A blown plastic water tank is held down by a steel shelf above it, and this part fills the 5 mm between them. The tank's height varies by 1 mm either way. It should be pressed down with about 20 N, so that it doesn't rattle or lift in transport. Measure from the shelf's left edge and the tank's front face. The shelf is 52 mm wide. The tank's top is flat up to 19 mm across and from 15 to 94 mm along, and rounds off beyond with a radius of 15 mm; seen from above, its front right corner has a radius of 29 mm. Its 24 mm filler neck is centred at (-14, 57). Two 5 mm screw collars stick down from the shelf at (5, 77) and (16, 88). One per machine, 15,000 a year.

The gap can be anything from 4 to 6 mm, so the pad must still press at 6 and not go solid at 4. Foam 7 mm thick does this: it is squeezed by 2 mm as a rule, and by 1 to 3 at the limits.

The pad is 25 x 61 mm. It starts at the shelf's left edge, 2 mm from the neck, and ends 73 mm along, about 1.5 mm short of the nearer screw collar. Some of it overhangs the tank's rounded edges, but at the pad's right edge the tank has fallen away by only 1.3 mm, less than the 2 mm squeeze. So all but one corner of the pad presses, though more lightly over the rounding, and it acts like about 1,400 mm² of fully squeezed foam. For 20 N the foam must give 20 / 1,400 = 0.014 N/mm² at its normal squeeze, which sets the grade to buy and test.

It is cut from adhesive sheet on a steel-rule die. Stuck to the shelf, it is in place before the shelf is lowered onto the tank.

CAD program (CadQuery, mm):

```python
"""Tank pad, unsqueezed, in the machine's coordinates: the shelf's left edge is at x = -440, the tank's front face at y = 469, and z points up."""

import cadquery as cq

BRACKET_T = 2
BEAM_Z = 178
TUBE_Y = 535
MOUNT_FOOT = 20
TANK_X1 = -406
TANK_Y0 = 469

SHELF_X0 = -440
SHELF_TOP = BEAM_Z - MOUNT_FOOT
TANK_PAD_X1 = TANK_X1 - 9
TANK_PAD_Y0, TANK_PAD_Y1 = TANK_Y0 + 12, TUBE_Y + 7
TANK_PAD_T = 7  # squeezed to 5 on the tank
TANK_PAD_Z = SHELF_TOP - BRACKET_T - TANK_PAD_T

result = (
    cq.Workplane("XY", origin=(SHELF_X0, TANK_PAD_Y0, TANK_PAD_Z))
    .box(TANK_PAD_X1 - SHELF_X0, TANK_PAD_Y1 - TANK_PAD_Y0, TANK_PAD_T, centered=False)
    .edges("|Z")
    .fillet(2)
)
```
